Needed: 60,000 a year of the lid over the head of a small camera drone. It closes two arm hinges and shelters a satellite receiver. Datum: x left, y to the tail, z up from the floor, in mm.

- It sits on the lower shell's rim at z = 56.5, which runs from the nose at y −93.8 back to y −61 on each side. Behind that the sides are open for the arms, and no rim carries the lid's edge. The head's outline is 70.6 wide at y −47.
- The body's ridge passes up through it, 33 wide at y −58 and 43 at y −17.
- Hinges at x ±27, y −48, with the arm's top at z = 54.5: a 9.6 mm cam with ears 2.4 x 13.2 slides without turning. Its 6.8 mm spring pushes up at z = 58.4 with 43 N, and about 54 N as the arm clicks over. A 2 mm screw comes from below through a 4.4 mm sleeve ending at z = 51.
- Four 1.7 mm screws from below, joint at z = 55: x ±23, y −82.5 and x ±27.5, y −65.5.
- The receiver hangs by two screws at x ±12.3, y −72, its board's top at z = 57. Its patch looks up and must see the sky by radio.
- Outdoor use, dry, 0 to 40 °C.

The receiver looks through this lid, so it has to be plastic and must not be metallised. PC-ABS, injection moulded with a 1.2 mm wall, also stands the hinge springs' push and the occasional knock.

The form rises from the rim in a smooth dome to no more than z = 68.5. Everything that mates hangs from its underside and draws in one direction, so the mould needs no slides.

Each hinge has a keyed pocket that stops the cam from turning. Its mouth is flared, because the lid comes down blind over cam and spring. The boss in its middle lands on the sleeve, so the hinge screw carries the spring load from the lid straight to the lower shell.

The opening for the ridge leaves a seam of about 0.4 mm and closes in on the ridge toward the tail. Behind y = −19 the two narrow tails are solid and lean on the ridge, where a hollow strip would be limp.

CAD program (CadQuery, mm):

```python
"""Canopy."""

import math
import cadquery as cq

SIDES = (1, -1)
WALL = 1.2
DRAFT = 0.6
PILOT = 1.35
BOSS = 3.8
TAIL = 60
SEAM = -7
HEAD_RIM = 56.5
HEAD = [(0, -93.8), (11, -93.3), (21, -91.6), (27.5, -88), (31.5, -81.5), (33.6, -71), (35, -59), (35.3, -47), (32.6, -36), (27, -22), (20.8, SEAM)]
SHOULDER = [(0, -86.3), (10.5, -86), (20, -84.8), (26, -82), (29.6, -77), (31.6, -69), (32.8, -58), (32.8, -47), (30, -36), (25, -22), (19.8, SEAM)]
BROW = [(0, -72), (6, -71.8), (11.5, -71), (15.5, -69.3), (18, -66.3), (19.3, -62), (20, -55), (19.6, -46), (17.5, -36), (15, -22), (13, SEAM)]
SHOULDER_Z, BROW_Z, CANOPY_DROP = 61.5, 68.5, 1
CANOPY_TAILS = -19  # from here back they are solid, and lean on the spine
CROWN_Y, CROWN_Z, CROWN_R, CROWN_ACROSS = -3, 71.3, 480, 200
SPINE_TOP = [(0, -59.2), (16.5, -58.4), (19.4, -55), (18.8, -34), (21.3, -17), (18.5, SEAM), (18.2, 10), (15.7, TAIL - 0.6)]


def pairs(*places):
    return [(s * x, y) for x, y in places for s in SIDES]


CANOPY_SCREWS, CANOPY_JOINT = pairs((23, -82.5), (27.5, -65.5)), 55
GPS_Z = 56
GPS_SCREWS = pairs((12.3, -72))
FRONT = dict(x=27, y=-48, z=43)
ROOT_H = 11.5
SLEEVE = 4.4
SLEEVE_L = 9
SLEEVE_SEAT = 1
SPRING_SEAT = 15.4
CAM_D = 9.6
CAM_EARS = (2.4, 13.2, 2)


def rect(x0, x1, y0, y1):
    return [(x0, y0), (x1, y0), (x1, y1), (x0, y1)]


def centred(w, h, x=0, y=0):
    return rect(x - w / 2, x + w / 2, y - h / 2, y + h / 2)


def both(half):
    """The whole outline from its half at +x."""
    return [(-x, y) for x, y in half[::-1] if x] + list(half)


def turned(points, angle, at=(0, 0)):
    c, s = math.cos(math.radians(angle)), math.sin(math.radians(angle))
    return [(at[0] + c * x - s * y, at[1] + s * x + c * y) for x, y in points]


def inset(points, d):
    """The polygon moved inward by d, with mitred corners."""
    way = math.copysign(1, sum(a[0] * b[1] - a[1] * b[0] for a, b in zip(points, points[1:] + points[:1])))
    out = []
    for a, b, c in zip(points[-1:] + points[:-1], points, points[1:] + points[:1]):
        m, n = (cq.Vector(p[1] - q[1], q[0] - p[0]).normalized() * way for p, q in ((a, b), (b, c)))
        out.append((cq.Vector(*b) + (m + n) * (d / (1 + m.dot(n)))).toTuple()[:2])
    return out


def pad(points, z0, z1, draft=DRAFT):
    """Extrudes the outline from z0 to z1; it narrows by the draft on the way."""
    d = (z1 - z0) * math.tan(math.radians(draft))
    return (
        cq.Workplane(origin=(0, 0, z0))
        .polyline(points).close()
        .workplane(offset=z1 - z0)
        .polyline(inset(points, d)).close()
        .loft(ruled=True)
    )


def rounds(places, d, z0, z1, draft=DRAFT):
    """Bosses or cored holes, d across at z0 and narrowing by the draft toward z1."""
    h = z1 - z0
    cone = cq.Solid.makeCone(d / 2, d / 2 - h * math.tan(math.radians(draft)), h)
    return (
        cq.Workplane(origin=(0, 0, z0))
        .pushPoints(places)
        .eachpoint(lambda loc: cone.moved(loc), useLocalCoordinates=True, combine=True)
    )


def pilots(places, mouth, end, d=PILOT):
    """Cored holes for thread-forming screws, d across 2 mm in from the mouth."""
    return rounds(places, d + 4 * math.tan(math.radians(DRAFT)), mouth, end)


def head_ring(half, d, z, end=SEAM):
    """A level section of the head: a spline round the nose, moved inward by d."""
    points = [cq.Vector(x, y, z) for x, y in both(half)]
    ways = [(points[min(k + 1, len(points) - 1)] - points[max(k - 1, 0)]).normalized() for k in range(len(points))]
    points = [p + cq.Vector(-t.y, t.x, 0) * d for p, t in zip(points, ways)]
    points[0] = cq.Vector(points[0].x, end, z)
    points[-1] = cq.Vector(points[-1].x, end, z)
    rim = [cq.Vector(x, y, 0) for x, y in both(HEAD)]
    run = [sum((b - a).Length for a, b in zip(rim[:k], rim[1:])) for k in range(len(rim))]
    return cq.Wire.assembleEdges([cq.Edge.makeSpline(points, parameters=run), cq.Edge.makeLine(points[-1], points[0])])


def crown(drop):
    """All that lies under the back's doubly curved top, lowered by drop."""
    top, r = CROWN_R - drop, CROWN_ACROSS - drop
    edge = top - r + math.sqrt(r * r - 45 * 45)
    return (
        cq.Workplane("XZ")
        .moveTo(-45, edge)
        .threePointArc((0, top), (45, edge))
        .lineTo(45, top - 90)
        .lineTo(-45, top - 90)
        .close()
        .revolve(28, (0, 0, 0), (-1, 0, 0))
        .rotate((0, 0, 0), (1, 0, 0), 14)
        .translate((0, CROWN_Y, CROWN_Z - CROWN_R))
    )


def pivots(arm):
    return pairs((arm["x"], arm["y"]))


def hinge_pockets(arm, top, roof):
    """The upper halves of two hinges: a keyed pocket for the cam with a flared mouth, ribs for the spring, a boss for the screw"""
    z, at = arm["z"] + ROOT_H + 0.2, pivots(arm)
    body = rounds(at, CAM_D + 2.4, z, top, draft=-DRAFT)
    for x, y in at:
        body = body.union(pad(centred(CAM_EARS[0] + 2.2, CAM_EARS[1] + 2.4, x, y), z, top, draft=-DRAFT))
    body = body.cut(rounds(at, CAM_D + 0.4, z, top))
    body = body.cut(rounds(at, CAM_D + 1.2, z, z + 0.8, draft=35))
    for x, y in at:
        body = body.cut(pad(centred(CAM_EARS[0] + 0.2, CAM_EARS[1] + 0.4, x, y), z, top))
        body = body.cut(pad(centred(CAM_EARS[0] + 1.2, CAM_EARS[1] + 1.2, x, y), z, z + 0.8, draft=35))
        for a in (45, -45):
            body = body.union(pad(turned(centred(CAM_D + 1.2, 1), a, (x, y)), arm["z"] + SPRING_SEAT, top, draft=-DRAFT))
    seat = arm["z"] - SLEEVE_SEAT + SLEEVE_L
    return body.union(rounds(at, SLEEVE, seat, top, draft=-DRAFT)).cut(pilots(at, seat, roof, 1.6))


def dome(d):
    """The canopy's form, d inside its skin."""
    rings = [head_ring(half, d, z - d * 0.65, SEAM + d) for half, z in ((HEAD, HEAD_RIM), (SHOULDER, SHOULDER_Z), (BROW, BROW_Z))]
    return cq.Workplane(obj=cq.Solid.makeLoft(rings)).intersect(crown(CANOPY_DROP + d))


def spine_opening():
    """A seam's width outside the spine; at the tail it closes in on it."""
    x = SPINE_TOP[5][0] - 0.45
    return inset(both([*SPINE_TOP[:5], (x, SEAM), (x, 0)]), -0.55)


def make_canopy():
    outside = (
        cq.Workplane(origin=(-45, -100, HEAD_RIM + 1))
        .box(90, 110, 30, centered=False)
        .cut(dome(WALL / 2))
    )
    inner = (
        hinge_pockets(FRONT, BROW_Z, SHOULDER_Z + 3)
        .union(rounds(CANOPY_SCREWS, BOSS - 0.2, CANOPY_JOINT, BROW_Z, draft=-DRAFT))
        .cut(pilots(CANOPY_SCREWS[:2], CANOPY_JOINT, CANOPY_JOINT + 5.6))
        .cut(pilots(CANOPY_SCREWS[2:], CANOPY_JOINT, CANOPY_JOINT + 7.6))
        .union(rounds(GPS_SCREWS, BOSS - 0.2, GPS_Z + 1, BROW_Z, draft=-DRAFT))
        .cut(pilots(GPS_SCREWS, GPS_Z + 1, GPS_Z + 8))
        .cut(outside)
    )
    hollow = dome(WALL).cut(pad(rect(-40, 40, CANOPY_TAILS, 0), HEAD_RIM - 2, CROWN_Z, draft=-DRAFT))
    return (
        dome(0)
        .cut(hollow)
        .cut(pad(spine_opening(), HEAD_RIM, CROWN_Z))
        .cut(pad(rect(-40, 40, SEAM - 2, 0), HEAD_RIM - 1, CROWN_Z, draft=0))
        .union(inner)
    )


result = make_canopy()
```
